This part holds an SMA jack, aerial upwards, beside a quadcopter's rear arm. Datum: an M3 screw's axis at the underside of a 3 mm plate.

The screw ends 11 mm below the plate, and a round nut 5.5 mm across stands 2.4 mm out of the plate round it. Backwards, the plate ends in a straight edge 6.6 mm from the screw. Forwards, plate and arm end about 7 mm from it, and the aerial has to pass up in front of them.

The jack has a 1/4 inch thread 11 mm long and an 8 mm hexagon. Its coupling is 9.2 mm over the corners and is tightened with 0.6 N m, which must not turn the mount. The propeller's axis is 87 mm from the screw, 95 degrees round from forwards, and its disc is 152 mm across. 600 a year, outdoors.

One screw alone would let the coupling's torque swing the mount, so it needs a second hold. A lip 4 mm thick rises 2.6 mm behind the plate's straight edge. At about 4 mm to the side of the screw it takes 0.6 / 0.004 = 150 N, or 7.5 MPa of shear over half its area.

The jack sits 14.2 mm ahead of the screw. That leaves the coupling over 2 mm from plate and arm, and the jack's axis 13 mm outside the propeller's disc.

A hexagon pocket, 8.2 mm across flats and open below, keeps the jack from turning under a 3 mm wall. The body is 7 mm thick, so the screw's end still takes a washer and nut. A round pocket clears the nut above.

I print it solid in PETG on its underside, with the lip upwards.

CAD program (FreeCAD, mm):

```python
"""Antenna mount. The origin is on the screw's axis at the mount's underside, 7 mm below the plate; z points up, and x forwards, square to the plate's straight edge."""

import math
import FreeCAD as App
import Part
from FreeCAD import Vector

M3_CLEAR = 3.2
MOTOR_DIAGONAL = 268
MOTOR_X = 100.5
MOTOR_Y = math.sqrt((MOTOR_DIAGONAL / 2) ** 2 - MOTOR_X**2)
ROOT_X, ROOT_Y = 22, 5
ARM_ANGLE = math.degrees(math.atan2(MOTOR_Y - ROOT_Y, MOTOR_X - ROOT_X))
ARM_SCREW_PITCH = 27.7
EAR_U = 34.3
EAR_W = 6.1
MAIN_THROAT = [(27.5, 22, 7.5), (17.3, 29.5, 14)]  # corners (x, y, radius) of the plate's outline, in the quadcopter's axes; the straight edge starts at the first
SMA_D, SMA_FLATS, SMA_PANEL_T = 6.5, 8.2, 3  # SMA bulkhead jack: 1/4-36 thread 11 long, 5/16 inch hexagon
MOUNT_L, MOUNT_H, MOUNT_ROOT_D, MOUNT_RING_D = 14.2, 7, 10, 11.5
MOUNT_FLUTES, MOUNT_FLUTE_D = 8, 1.4
MOUNT_POCKET_D, MOUNT_POCKET_L = 5.7, 2.6  # for the arm's press nut
MOUNT_LIP_T, MOUNT_LIP_H = 4, 2.6  # a lip behind the plate's straight edge keeps the mount from turning


def polar(r, angle, x=0, y=0):
    return x + r * math.cos(math.radians(angle)), y + r * math.sin(math.radians(angle))


def on_arm(u, w):
    """x and y, in the quadcopter's axes, of a point u along a rear arm from its inner screw and w across it."""
    return polar(w, ARM_ANGLE + 90, *polar(u, ARM_ANGLE, ROOT_X, ROOT_Y))


OUTER_SCREW = Vector(*on_arm(ARM_SCREW_PITCH, 0))
EAR_CORNER = Vector(*MAIN_THROAT[0][:2])
EAR_BACK = Vector(*on_arm(EAR_U, EAR_W)) - EAR_CORNER  # the plate's straight edge
MOUNT_LIP_X = (OUTER_SCREW - EAR_CORNER).cross(EAR_BACK).Length / EAR_BACK.Length

heel = MOUNT_LIP_X + MOUNT_LIP_T
half = MOUNT_ROOT_D / 2
r = 1.5  # of the heel's corners
top = MOUNT_H + MOUNT_LIP_H

# The flanks aim at the ring's widest points and meet the ring just before them
flank_angle = math.degrees(math.atan2(MOUNT_RING_D / 2 - half, MOUNT_L))
ring_x, ring_y = polar(MOUNT_RING_D / 2, 90 + 2 * flank_angle, MOUNT_L)

left = [Vector(-heel + r, half), Vector(0, half), Vector(ring_x, ring_y)]
right = [Vector(ring_x, -ring_y), Vector(0, -half), Vector(-heel + r, -half)]
back = [Vector(-heel, -half + r), Vector(-heel, half - r)]
outline = Part.Wire([
    Part.LineSegment(left[0], left[1]).toShape(),
    Part.LineSegment(left[1], left[2]).toShape(),
    Part.Arc(left[2], Vector(MOUNT_L + MOUNT_RING_D / 2, 0), right[0]).toShape(),
    Part.LineSegment(right[0], right[1]).toShape(),
    Part.LineSegment(right[1], right[2]).toShape(),
    Part.Arc(right[2], Vector(*polar(r, 225, -heel + r, -half + r)), back[0]).toShape(),
    Part.LineSegment(back[0], back[1]).toShape(),
    Part.Arc(back[1], Vector(*polar(r, 135, -heel + r, half - r)), left[0]).toShape(),
])
mount = Part.Face(outline).extrude(Vector(0, 0, top))

# Only the lip rises above MOUNT_H
mount = mount.cut(Part.makeBox(3 * MOUNT_L, 2 * MOUNT_RING_D, 2 * MOUNT_LIP_H, Vector(-MOUNT_LIP_X, -MOUNT_RING_D, MOUNT_H)))
lip_edges = [
    e for e in mount.Edges
    if abs(e.CenterOfMass.z - top) < 1e-4 and abs(e.CenterOfMass.x + MOUNT_LIP_X) < 1e-4
]
mount = mount.makeChamfer(0.4, lip_edges)

# Fluted hole for the jack
mount = mount.cut(Part.makeCylinder(SMA_D / 2, MOUNT_H, Vector(MOUNT_L, 0, 0)))
flute = Part.makeCylinder(MOUNT_FLUTE_D / 2, MOUNT_H, Vector(MOUNT_L - (SMA_D / 2 - 0.2), 0, 0))
for i in range(MOUNT_FLUTES):
    mount = mount.cut(flute.rotated(Vector(MOUNT_L, 0, 0), Vector(0, 0, 1), i * 360 / MOUNT_FLUTES))

corner_r = SMA_FLATS / 2 / math.cos(math.radians(30))
corners = [Vector(*polar(corner_r, 60 * i, MOUNT_L)) for i in range(6)]
hexagon = Part.Face(Part.makePolygon(corners + corners[:1]))  # holds the jack against turning
mount = mount.cut(hexagon.extrude(Vector(0, 0, MOUNT_H - SMA_PANEL_T)))

# Screw hole and nut pocket
mount = mount.cut(Part.makeCylinder(M3_CLEAR / 2, MOUNT_H))
mount = mount.cut(Part.makeCylinder(MOUNT_POCKET_D / 2, MOUNT_POCKET_L, Vector(0, 0, MOUNT_H - MOUNT_POCKET_L)))

result = mount
Part.show(result)
```
